The outer wing of a drone has polycarbonate skins 1.1 mm thick. In a 3 g pull-up its 250 N of net lift squeezes the upper skin, which tends to wrinkle between leading edge and spar.

Design a support for the skins, 45 mm behind the root's leading edge:
- Panel: root chord 374 mm, tapering to 282 mm over 1,005 mm of span; the leading edge sweeps back by 70 mm.
- Inside depth at this line: about 42 mm near the root, 31 mm at 305 mm out.
- Root rib: leans with the wing's dihedral; ends 4.3 mm from the root at the bottom, 5.4 mm at the top.
- Ribs to cross: 3 mm thick, outer faces 102.5 and 290 mm from the root, open to slots from above.
- The next support behind stands at 95 mm.
- It goes in from above, before the upper skin.
- Every gram counts. Two per aircraft, 240 a year.

Holding a thin skin in place takes little force, so foam is enough: a web 5 mm thick, standing on edge and bonded to both skins. At the root it cuts the widest free strip of skin from 92.5 to 45 mm. A flat skin's buckling stress rises with the inverse square of that width, so the gain there is at most about fourfold. At the web's outer end the sweep leaves only 71 mm to cut to 45, and the gain is at most 2.5-fold. The nose's curve stiffens the skin even without a web, so the true gain is smaller.

The edges follow the skins as smooth curves, set to the shallower side of the web's thickness so that it never lifts a skin. It runs from 6 to 305 mm, 15 mm past the second rib. Further out, the swept leading edge comes too close for a web on this line.

Two slots, open at the bottom, let it drop over the ribs. They stop about 9 mm below the top edge, and the strip left above them sits in slots 10 mm deep in the ribs, so the web stays in one piece and also spaces the ribs during bonding. Laser-cutting gives curves and slots without a tool.

CAD program (CadQuery, mm):

```python
"""Wing web A, lying flat.

x runs outboard from the panel's root, y up from the chord line, and z aft from the web's front face, 42.5 behind the root's leading edge.
"""

import math
import cadquery as cq

THIN_PLY = 3
THICK_PLY = 6
SLOT_PLAY = 0.2  # round tabs in their slots
WING_FOIL = ((0.094, 0.32, 0.74), (0.044, 0.22, 0.45))  # height, crest, straight
CHORD, TIP_CHORD, TIP_LEAD, OUTER_SPAN = 374, 282, 70, 1005
AILERON_Y, AILERON_SPAN = 465, 720  # its middle on the outer panel
OUTER_RIB = 290
WEB_X, WEB_T, WEB_LAP = 45, 5, 10


def depth(x, y, way):
    """How far the inside of the upper (way 1) or the lower (way -1) skin lies from the chord line."""
    lead, chord = TIP_LEAD * y / OUTER_SPAN, CHORD + (TIP_CHORD - CHORD) * y / OUTER_SPAN
    height, crest, straight = WING_FOIL[way < 0]
    share, bow = (x - lead) / chord, 1 / ((straight - crest) * (2 - straight - crest))
    if share < crest:
        return chord * height * math.sqrt(1 - (1 - share / crest) ** 2)
    return chord * height * (1 - bow * (min(share, straight) - crest) ** 2) * min((1 - share) / (1 - straight), 1)


def edge(way):
    """Points along the web's upper (way 1) or lower (way -1) edge."""
    ys = [y0 + (y1 - y0) * i / 8 for i in range(9)]
    return [(y, way * min(depth(WEB_X + s * WEB_T / 2, y, way) for s in (-1, 1))) for y in ys]


STATIONS = (AILERON_Y - AILERON_SPAN / 2 - 2.5, OUTER_RIB)
y0, y1 = THICK_PLY, OUTER_RIB + 15  # the foremost runs out into the swept nose

upper, lower = edge(1), edge(-1)
web = (
    cq.Workplane("XY")
    .spline(upper)
    .lineTo(*lower[-1])
    .spline(lower[-2::-1], includeCurrent=True)
    .close()
    .extrude(WEB_T)
)

# slots for the ribs, open at the lower edge
web = (
    web.pushPoints([(y - THIN_PLY / 2, depth(WEB_X, y, 1) - WEB_LAP - 50) for y in STATIONS])
    .rect(THIN_PLY + SLOT_PLAY, 100 + SLOT_PLAY)
    .cutThruAll()
)

result = web
```
